Hooked round a rack post, a rail's rear bracket must stay there until a finger frees it with 30 N or less. This latch swings on two short pivots, 4 mm in diameter and 1.2 mm long, standing outward from ears whose outer faces are at z ±20.1 mm. From the pivot axis, x rearward and y inboard: the post's front face is at x 35.3, it is up to 2.5 mm thick, and its edge is at y 8.25. Locating pins end at x 45.3, and the post must enter sideways behind them. Bracket lugs at x 25.8 to 28.8, y 5.0 to 6.2, can serve as stops. Two spring wings, x 5.8 to 17.8, have their outboard faces at y 6.2 and push outboard. The fitter may tug the rail forward with 50 N. Everything stays within z ±22.2; 100,000 a year.

Both ends of the post's edge should be held and one finger should free them, so two arms are joined by a cross bar behind the post. Hard 301 strip, 1.0 mm thick, is stamped and folded into a U in a progressive die, with bends of 4 mm radius because hard strip cracks in tight ones.

Each arm has a barb with its face at x 38.5, leaving 3.2 mm for the post, and overlaps the edge by 2.0 mm. Its sloping back lets the post ride in. A tug bears about 7 mm inboard of the pivot axis, which turns the barbs further closed.

The bar leaves 5.5 mm behind the pins for the post. A notch in each arm surrounds a lug: one side sets the rest position, the other ends the swing at 4.2°, when the barb has moved 2.8 mm and is clear. A lobe on each arm lifts its spring wing by 0.4 mm at rest, so the latch doesn't rattle.

The part in FreeCAD (millimetres):

```python
"""Rear latch. Each arm has a barb for the post, a seat for the spring, and a notch round the bracket's lug for both stops.

x runs rearward and y inboard as in the brief, but from the rail's origin: the pivot axis stands at x 513.7, y -8.
"""

from math import cos, radians, sin, tan
import FreeCAD as App
import Part
from FreeCAD import Vector

SHEET = 1.2
THIN = 1.0


def joggle(rise, t, r, angle):
    """How far the legs that step a sheet by rise run."""
    a = radians(angle)
    slope = (rise - (2 * r + t) * (1 - cos(a))) / sin(a)
    return (2 * r + t) * sin(a) + slope * cos(a)


def mirrored(half):
    """The corners of a whole outline, from those above its axis."""
    return half + [(x, -z, r) for x, z, r in reversed(half)]


COLUMNS = 465.1
OPENING = 450
CHASSIS = 430.5  # the server's width
SLIDE_THICK = 10
SPAN = 549
POST_ROOM = 3.2  # for the post's sheet, in front of each barb
PIN_Y = SLIDE_THICK - (COLUMNS - CHASSIS) / 2
POST_EDGE_Y = PIN_Y + (COLUMNS - OPENING) / 2
BARB_Y = POST_EDGE_Y - 2
CHANNEL_BACK = -3
SHOULDER = 4
PIVOT_PLAY = 0.15
SHOULDER_HOLE = SHOULDER + PIVOT_PLAY
PIN_LENGTH = 10
PIVOT_X = 513.7
EAR_Z = 20.1
LUG_FRONT = 539.5
LUG_REAR = 542.5
PIVOT_Y = -8
PLATE_BACK = CHANNEL_BACK + SHEET
ARM_Z = EAR_Z + 0.1 + THIN
BAR_FRONT, BAR_REAR, PAD_Z, PAD_WIDENS = 565.5, 572, 5.5, 1
BAR_Y, BAR_BEND, PAD_RISE, LATCH_SWING, ARM_BOSS, ARM_INBOARD = -14, 4 * THIN, 1.2, 4.2, 4.4, 4.5
WING_REAR = 531.5
LOBE_X = 524
SPRING_PRELOAD = 0.4
PAD_ANGLE = 20
PAD_END = PAD_Z + joggle(PAD_RISE, THIN, BAR_BEND, PAD_ANGLE)
PAD_Y, ARM_ROOT = BAR_Y - PAD_RISE, BAR_Y + BAR_BEND + 1.5 * THIN
BAR_OUTER = BAR_BEND + THIN  # radius on the outside of each bend
PAD_TAN = tan(radians(PAD_ANGLE / 2))
BAR_OUTLINE = [
    (PAD_Y - THIN / 2, PAD_Z + BAR_OUTER * PAD_TAN, BAR_OUTER),
    (BAR_Y - THIN / 2, PAD_END - BAR_BEND * PAD_TAN, BAR_BEND),
    (BAR_Y - THIN / 2, ARM_Z, BAR_OUTER), (ARM_ROOT, ARM_Z, 0),
    (ARM_ROOT, ARM_Z - THIN, 0), (BAR_Y + THIN / 2, ARM_Z - THIN, BAR_BEND),
    (BAR_Y + THIN / 2, PAD_END - BAR_OUTER * PAD_TAN, BAR_OUTER),
    (PAD_Y + THIN / 2, PAD_Z + BAR_BEND * PAD_TAN, BAR_BEND)]
ARM_CLEAR = CHANNEL_BACK - (LUG_REAR - PIVOT_X) * sin(radians(LATCH_SWING))
POST_Y = POST_EDGE_Y + 0.3
ARM_OUTLINE = [
    (BAR_REAR, ARM_ROOT, 0), (BAR_REAR, ARM_INBOARD, 4), (LUG_FRONT, ARM_INBOARD, 2), (LUG_FRONT, PLATE_BACK, 0.5),
    (LUG_REAR + 1, PLATE_BACK, 0.5), (LUG_REAR + 1, ARM_CLEAR, 0.5), (WING_REAR, ARM_CLEAR, 2),
    (LOBE_X + 1.5, PLATE_BACK + SPRING_PRELOAD, 2), (LOBE_X - 1.5, PLATE_BACK + SPRING_PRELOAD, 2),
    (PIVOT_X + ARM_BOSS, PIVOT_Y + ARM_BOSS, 5), (PIVOT_X - ARM_BOSS, PIVOT_Y + ARM_BOSS, 4),
    (PIVOT_X - ARM_BOSS, PIVOT_Y - ARM_BOSS, 4), (LOBE_X, PIVOT_Y - ARM_BOSS, 20), (SPAN - 0.5, -9.5, 2),
    (SPAN - 0.5, POST_Y, 0.5), (SPAN + POST_ROOM, POST_Y, 0.5), (SPAN + POST_ROOM, BARB_Y, 0.5),
    (SPAN + POST_ROOM + 1, BARB_Y, 0.5), (SPAN + PIN_LENGTH, POST_Y, 2), (BAR_FRONT, POST_Y, 1.5), (BAR_FRONT, ARM_ROOT, 0)]


def outline(corners):
    """A polygon from (x, y, corner radius)."""
    points = [Vector(x, y, 0) for x, y, r in corners]
    count = len(points)
    bends = []
    for i, (x, y, r) in enumerate(corners):
        p = points[i]
        before = (points[i - 1] - p).normalize()
        after = (points[i + 1 - count] - p).normalize()
        half = before.getAngle(after) / 2
        middle = p + (before + after).normalize() * (r / sin(half) - r)
        bends.append((p + before * (r / tan(half)), middle, p + after * (r / tan(half))))
    edges = []
    for i, (start, middle, end) in enumerate(bends):
        if corners[i][2]:
            edges.append(Part.Arc(start, middle, end).toShape())
        edges.append(Part.LineSegment(end, bends[i + 1 - count][0]).toShape())
    return Part.Face(Part.Wire(edges))


bar_face = outline(mirrored(BAR_OUTLINE))
bar_face.Placement = App.Placement(Vector(BAR_FRONT, 0, 0), App.Rotation(Vector(1, 1, 1), 120))  # x to y, y to z
bar = bar_face.extrude(Vector(BAR_REAR - BAR_FRONT, 0, 0))

pad_face = outline(mirrored([(BAR_FRONT - PAD_WIDENS, PAD_Z - 2, 2), (BAR_FRONT, PAD_Z - 0.5, 0)]))
pad_face.Placement = App.Placement(Vector(0, PAD_Y + THIN / 2, 0), App.Rotation(Vector(1, 0, 0), 90))
pad = pad_face.extrude(Vector(0, -THIN, 0))

arm_face = outline(ARM_OUTLINE)
arm_face.translate(Vector(0, 0, ARM_Z - THIN))
arm = arm_face.extrude(Vector(0, 0, THIN))
arm = arm.cut(Part.makeCylinder(SHOULDER_HOLE / 2, THIN + 2, Vector(PIVOT_X, PIVOT_Y, ARM_Z - THIN - 1)))

result = bar.multiFuse([pad, arm, arm.mirror(Vector(0, 0, 0), Vector(0, 0, 1))]).removeSplitter()
Part.show(result)
```
